This part closes the inboard end of a wheel motor, carries one rotor bearing and gives the parking brake its running face. The datum is the end face of the motor housing.

- Housing: 90 outside, 70.05 bore, four M4 threads on an 80 circle.
- Windings begin 3.5 inside the datum.
- Bearing 10 x 26 x 8 reaches from 2 inside the datum to 6 outside. It must slide, pushed inward by a wave spring 25.5 x 22 that works at 0.6 thick.
- Brake disc, 41 across, rubs on a plane 8 outside the datum. The brake body is 56 across and held by three M3 screws on a 48 circle. Torque 1 N·m.
- A 5.5 motor lead must come out past the brake.
- Bearing and housing bore must be concentric.
- 200 a year.

The brake lining decides the material. It rubs directly on this part, so I use C45 steel, blackened, and save a separate friction plate. Blackening is sealed with oil, on which the lining would slip: the running face must be washed free of it with solvent before the brake goes on.

Everything that must run true is round, so it is turned from bar: a 90 mm disc, 8 mm thick, with a 70 mm spigot that enters the housing by 2 mm. The spigot stops 1.5 mm short of the windings. The bearing seat is 26.02 mm, a sliding fit, and 8.6 mm deep: 8 for the bearing and 0.6 for the spring. A lip with a 22 mm bore holds the spring and lets the shaft through to the brake.

Four 4.5 mm holes take the housing screws. The three M3 threads see only 1,000 / 24 / 3 = 14 N each from braking. The 6 mm lead hole sits at 31 mm radius, where its inner edge just reaches the brake's outside.

CAD program (build123d, mm):

```python
"""End shield, at its station on the wheel's axle: the datum, the housing's end face, is at z = 77, and the motor lies toward +z."""

import math
from functools import cache
from build123d import *

CLEAR = {3: 3.4, 4: 4.5, 5: 5.5, 6: 6.6, 8: 9}  # clearance holes


def ring_of(pcd, count, start=0):
    return [(pcd / 2 * cos(start + k * 360 / count), pcd / 2 * sin(start + k * 360 / count)) for k in range(count)]


def sin(angle):
    return math.sin(math.radians(angle))


def cos(angle):
    return math.cos(math.radians(angle))


DRIVE_D = 90
DRIVE_BOLTS = ring_of(80, 4, 45)
PILOT_L = 2
LIP_D = 22
MOTOR_AT = 77
STATOR_D = 70
WAVE_T = 0.6
ROTOR_BEARING, ROTOR_BEARING_AT = (10, 26, 8), (71, 112)  # 6000
SHIELD_AT, LEAD_AT, LEAD_D = 69, (0, 31), 6
BRAKE_BOLTS = ring_of(48, 3, 30)


def level(z):
    return Plane.XY.offset(z)


def bosses(d, points, height, plane=Plane.XY, mode=Mode.ADD):
    """Round bosses that stand on a plane."""
    with Locations(*[plane.location * Pos(a, b, height / 2) for a, b in points]):
        Cylinder(d / 2, abs(height), mode=mode)


def holes(d, points, depth, plane=Plane.XY):
    """Round holes from a plane; a negative depth goes in against its normal."""
    bosses(d, points, depth, plane, Mode.SUBTRACT)


def profile(*corners):
    """Half section of a turned piece from (radius, z) corners; a third number chamfers the corner."""
    points = []
    for k, (r, z, *size) in enumerate(corners):
        here = Vector(r, z)
        others = [Vector(corners[j % len(corners)][:2]) for j in (k - 1, k + 1)]
        points += [here + (other - here).normalized() * size[0] for other in others] if size else [here]
    with BuildSketch(Plane.XZ) as section:
        with BuildLine():
            Polyline(*points, close=True)
        make_face()
    return section.sketch


@cache
def make_end_shield():
    with BuildPart() as shield:
        seat, floor, spigot = ROTOR_BEARING[1] / 2 + 0.01, ROTOR_BEARING_AT[0] - WAVE_T, MOTOR_AT + PILOT_L
        outside = [(DRIVE_D / 2, SHIELD_AT, 0.5), (DRIVE_D / 2, MOTOR_AT), (STATOR_D / 2, MOTOR_AT), (STATOR_D / 2, spigot, 0.5)]
        revolve(profile((LIP_D / 2, SHIELD_AT), *outside, (seat, spigot, 0.5), (seat, floor), (LIP_D / 2, floor)))
        holes(CLEAR[4], DRIVE_BOLTS, spigot - SHIELD_AT, level(SHIELD_AT))
        holes(3, BRAKE_BOLTS, spigot - SHIELD_AT, level(SHIELD_AT))
        holes(LEAD_D, [LEAD_AT], spigot - SHIELD_AT, level(SHIELD_AT))
    return shield.part


result = make_end_shield()
```
